A horizontal plastic shelf, 10 mm thick, carries a thruster in the open frame of an underwater crawler and needs stiffening from below along the direction of thrust. The thruster's axis is at y 440, 90 mm above the shelf's underside, and pushes either way with up to 75 N; the shelf spans y 312 to 520, its underside is at z 176 above the ground, and it has holes for M5 screws at y 345 and 480. Keep above z 120 and inside the frame's lower corner, which rises at 59° from y 490, z 130. We build 40 a year.

Thrust at 75 N, 90 mm up, tips the shelf with 6.8 N m. An upright strip below it resists that best. I rout it from 10 mm HDPE, 46 mm high. Its second moment is 10 × 46³/12 = 81,000 mm⁴, where a 100 mm wide strip of the shelf has 8,300. The stress in the rib alone is 6.8 N m on 3,527 mm³, or 1.9 MPa.

It runs from y 320 to 512 at the top and to 490 at the bottom. The sloping end keeps it inside the frame's rising corner, so it doesn't catch on rubble first.

Two M5 screws come down through the shelf into the rib's top edge. They turn into steel cross dowels in 10.2 mm holes, 24 mm below that edge, and no thread is cut in the plastic. Corners are R2.

CAD program (CadQuery, mm):

```python
"""Rib, drawn lying flat: x is the brief's y, y is its height z above the ground, and z is the rib's thickness."""

import cadquery as cq

CLEAR = {2: 2.4, 3: 3.4, 4: 4.5, 5: 5.5, 6: 6.6, 8: 9, 10: 11}
POINT = 0.3  # height of a 118 degree drill point, in diameters
DOWEL_HOLE = 10.2
DOWEL_REACH = 24
DOWEL_PAST = 16
DECK_T = 10
KEEL_Z = 130
FOOT_Y = 490
RIB_Y = (320, 512)
SHELF_Z = 176
SHELF_RIB_YS = (345, 480)


def dowel_holes(edge, m, t):
    """The hole across a sheet that each cross dowel lies in, and its screw's hole from the edge."""
    x, y = edge
    d = CLEAR[m]
    depth = DOWEL_REACH + DOWEL_PAST
    seat = cq.Workplane("XY").center(x, y - DOWEL_REACH).circle(DOWEL_HOLE / 2).extrude(t)
    screw = (
        cq.Workplane("XY", origin=(x, y, t / 2))
        .polyline([(0, 1), (d / 2, 1), (d / 2, -depth), (0, -depth - POINT * d)])
        .close()
        .revolve(360, (0, 0), (0, 1))
    )
    return seat.union(screw)


rib = (
    cq.Workplane("XY")
    .polyline([(RIB_Y[0], KEEL_Z), (FOOT_Y, KEEL_Z), (RIB_Y[1], SHELF_Z), (RIB_Y[0], SHELF_Z)])
    .close()
    .extrude(DECK_T)
    .edges("|Z")
    .fillet(2)
)
for y in SHELF_RIB_YS:
    rib = rib.cut(dowel_holes((y, SHELF_Z), 5, DECK_T))

result = rib
```
